The nose closes a hexagonal sensor hull, 42 mm across flats with a 26 mm H8 bore, and is the point by which the hull is towed. Its seat on the hull is the datum. A cardan joint has its pitch axis 18 mm and its yaw axis 21.5 mm in front; the nose carries the two pitch pins, threaded M6 x 0.5, inside a bronze ring of 15 mm bore. The link's 30 mm collar reaches 4.5 mm back from the yaw axis and swings 55° in every direction. The pull is 4.1 kN, up to 52° off the axis. Inside, a glass-sealed M8 x 1 penetrator brings in a 2 mm cable, and a board sled hangs on two M3 screws on an 18 mm circle. A 3 mm dowel in the hull clocks the nose. Pressure is 40 bar, in water or fuel; yearly need, 20.

At 52° the pull bends the stud that carries the joint, and this sets the material. The stud is 9 mm with a 3.5 mm cable bore. A side share of 3,239 N, 14.2 mm from the root fillet, gives 658 MPa, and the straight pull adds 47 MPa, 705 MPa in all. Hardened and tempered 420 stainless with a yield of at least 1,000 MPa holds it; a temper that leaves only 700 MPa does not.

The stud ends in a 14.8 mm ball head, tapped for the pins. Its bore opens in a trumpet of 14 mm radius so that the cable is never kinked.

The collar's swing leaves 5.3 mm for the flange, so the six M3 heads are sunk 3.2 mm into it. A 13 mm plug with two O-rings seals the bore and takes the side load. The penetrator screws into the plug's inner end.

It is turned from hexagon bar, plug first; pin holes are drilled in a jig.

The model, in CadQuery:

```python
"""Carrier nose. x = 0 is the joint's yaw axis and x runs forward, toward the link; the seat on the hull is at x = -21.5."""

from math import ceil, cos, radians, sin, sqrt, tan
import cadquery as cq

PITCH = {2.5: 0.45, 3: 0.5, 4: 0.7, 5: 0.8}
CLEAR = {2.2: 2.5, 3: 3.4, 4: 4.5}
GRIP, TAP_LEAD = 5, 3  # thread that a screw engages; pitches that the tap goes past its tip
POINT = 140  # drill point
EDGE = 0.5  # chamfer
DOWEL_FREE = 3.2
GLAND_DEEP = 1.6
GLAND_WIDE = 2.65
SEAL_PLAY = 0.05
PLUG_LONG, GLANDS = 13, (3, 7.5)  # each gland's distance from the seat
LEAD_IN = (1.5, 0.5)  # long, deep
VALVE_THREAD = 8
VALVE_PITCH = 1
FRONT_X, LINK_LONG, WAIST_LONG, PIN_IN = -129.5, 61, 19, 4.5
COLLAR_D = 30
COLLAR_RIM = 0.3
SWING = 55  # of a joint: a taut link asks 52 in a pipe bend with a radius of two pipe bores
PITCH_AHEAD = 3.5  # the pitch axis lies nearer the collar's mouth, so that the stud swings past the yaw pins
HEAD_D, HEAD_FILLET, STUD_D, STUD_FILLET, STUD_BORE = 14.8, 1, 9, 2, 3.5
FLARE_R, FLARE_LONG, FLARE_ANGLE, FLARE_RIM = 14, 3.7, 30, 0.8  # the cable bends in a trumpet
PIVOT_THREAD = 6
PITCH_SEAT = 6.4
NECK_X = FRONT_X + LINK_LONG + WAIST_LONG
REAR_X = NECK_X + LINK_LONG - 2 * PIN_IN
STUD_ROOT = round(PITCH_AHEAD + (PIN_IN - PITCH_AHEAD - COLLAR_RIM) * cos(radians(SWING)) + COLLAR_D / 2 * sin(radians(SWING)), 1)
HEX = 42
CARRIER_X = 24
CARRIER_BORE = 26
NOSE_CIRCLE, NOSE_SCREWS = 37, (36, 84, 156, 204, 276, 324)  # the heads pass the link's collar, the threads miss those in the hull's flats
NOSE_DOWEL_CIRCLE, NOSE_DOWEL = 34.6, 60
COUNTERBORE_D = 6
NOSE_COUNTERBORE = 3.2
FEED_TAP = 9.5
NOSE_THICK = CARRIER_X - REAR_X - STUD_ROOT
SLED_CIRCLE = 18
SLED_SCREWS = (30, 210)


def ring_of(circle, angles):
    """Places (y, z) on a bolt circle."""
    return [(-circle / 2 * sin(radians(a)), circle / 2 * cos(radians(a))) for a in angles]


def thread_depths(d, grip=GRIP, lead=TAP_LEAD):
    """How deep the tap and the drill go for a screw that engages grip."""
    tap = ceil(10 * (grip + lead * PITCH[d])) / 10
    return tap, ceil(10 * (tap + 1.6 * PITCH[d])) / 10


def drill_point(d):
    return d / 2 / tan(radians(POINT / 2))


def blind_thread(d, x):
    """The room of a blind tapped hole that runs from x toward +x."""
    (tap, drill), core = thread_depths(d), d - PITCH[d]
    return (
        cq.Workplane("XY", origin=(x, 0, 0))
        .polyline([(0, 0), (0, d / 2), (tap, d / 2), (tap, core / 2), (drill, core / 2), (drill + drill_point(core), 0)])
        .close()
        .revolve(360, (0, 0, 0), (1, 0, 0))
    )


HEAD_RIM = HEAD_D / sqrt(8)  # the head is a ball that ends where its slope is 45 degrees
HEAD_END = HEAD_RIM - PITCH_AHEAD
HEAD_NECK = STUD_D / 2 - 2 * HEAD_RIM - PITCH_AHEAD
FLARE_X = HEAD_END - FLARE_LONG
FLARE_MOUTH = STUD_BORE / 2 + FLARE_LONG * tan(radians(FLARE_ANGLE))


def pitch_threads():
    """The room of a tapped hole along y through the head, countersunk from both ends down to the seat."""
    r, end = PIVOT_THREAD / 2, HEAD_D / 2 + EDGE
    wide = r + end - PITCH_SEAT
    return (
        cq.Workplane("XY", origin=(-PITCH_AHEAD, 0, 0))
        .polyline([(0, -end), (wide, -end), (r, -PITCH_SEAT), (r, PITCH_SEAT), (wide, end), (0, end)])
        .close()
        .revolve(360, (0, 0, 0), (0, 1, 0))
    )


HEX_CORNERS = HEX / cos(radians(30))
NOSE_SEAT = REAR_X - CARRIER_X
NOSE_FACE = NOSE_SEAT + NOSE_THICK
NOSE_END = NOSE_SEAT - PLUG_LONG
SLED_THREADS = ring_of(SLED_CIRCLE, [-angle for angle in SLED_SCREWS])

# from each rounded corner to the ends of its arc
neck = HEAD_FILLET * tan(radians(45 / 2))
rim = FLARE_RIM * tan(radians((90 - FLARE_ANGLE) / 2))
throat = FLARE_R * tan(radians(FLARE_ANGLE / 2))
along, out = cos(radians(FLARE_ANGLE)), sin(radians(FLARE_ANGLE))

plug_r = (CARRIER_BORE - SEAL_PLAY) / 2
core_r = (VALVE_THREAD - VALVE_PITCH) / 2

nose = (
    cq.Workplane("XY")
    # plug and flange
    .moveTo(NOSE_END, VALVE_THREAD / 2)
    .lineTo(NOSE_END, plug_r - LEAD_IN[1])
    .lineTo(NOSE_END + LEAD_IN[0], plug_r)
    .lineTo(NOSE_SEAT, plug_r)
    .lineTo(NOSE_SEAT, HEX_CORNERS / 2 + 0.3)
    .lineTo(NOSE_FACE - 1.5, HEX_CORNERS / 2 + 0.3)
    .lineTo(NOSE_FACE, HEX / 2 + 0.8)
    # stud and head
    .lineTo(NOSE_FACE, STUD_D / 2 + STUD_FILLET)
    .tangentArcPoint((NOSE_FACE + STUD_FILLET, STUD_D / 2), relative=False)
    .lineTo(HEAD_NECK - neck, STUD_D / 2)
    .tangentArcPoint((HEAD_NECK + neck * cos(radians(45)), STUD_D / 2 + neck * sin(radians(45))), relative=False)
    .lineTo(-PITCH_AHEAD - HEAD_RIM, HEAD_RIM)
    .threePointArc((-PITCH_AHEAD, HEAD_D / 2), (HEAD_END, HEAD_RIM))
    # trumpet and bore
    .lineTo(HEAD_END, FLARE_MOUTH + rim)
    .tangentArcPoint((HEAD_END - rim * along, FLARE_MOUTH - rim * out), relative=False)
    .lineTo(FLARE_X + throat * along, STUD_BORE / 2 + throat * out)
    .tangentArcPoint((FLARE_X - throat, STUD_BORE / 2), relative=False)
    .lineTo(NOSE_SEAT + drill_point(VALVE_THREAD - VALVE_PITCH - STUD_BORE), STUD_BORE / 2)
    .lineTo(NOSE_SEAT, core_r)
    .lineTo(NOSE_END + FEED_TAP, core_r)
    .lineTo(NOSE_END + FEED_TAP, VALVE_THREAD / 2)
    .close()
    .revolve(360, (0, 0, 0), (1, 0, 0))
)

hexagon = cq.Workplane("YZ", origin=(NOSE_END, 0, 0)).polygon(6, HEX_CORNERS).extrude(HEAD_D - NOSE_END)
nose = nose.intersect(hexagon)

glands = (
    cq.Workplane("XY")
    .pushPoints([(NOSE_SEAT - at - GLAND_WIDE / 2, CARRIER_BORE / 2 - GLAND_DEEP / 2) for at in GLANDS])
    .rect(GLAND_WIDE, GLAND_DEEP)
    .revolve(360, (0, 0, 0), (1, 0, 0))
)
nose = nose.cut(glands)

face = cq.Workplane("YZ", origin=(NOSE_FACE, 0, 0))
nose = (
    nose.copyWorkplane(face)
    .pushPoints(ring_of(NOSE_CIRCLE, NOSE_SCREWS))
    .cboreHole(CLEAR[3], COUNTERBORE_D, NOSE_COUNTERBORE, NOSE_THICK)
    .copyWorkplane(face)
    .pushPoints(ring_of(NOSE_DOWEL_CIRCLE, [-NOSE_DOWEL]))
    .hole(DOWEL_FREE, NOSE_THICK)
)

for y, z in SLED_THREADS:
    nose = nose.cut(blind_thread(3, NOSE_END).translate((0, y, z)))

result = nose.cut(pitch_threads())
```
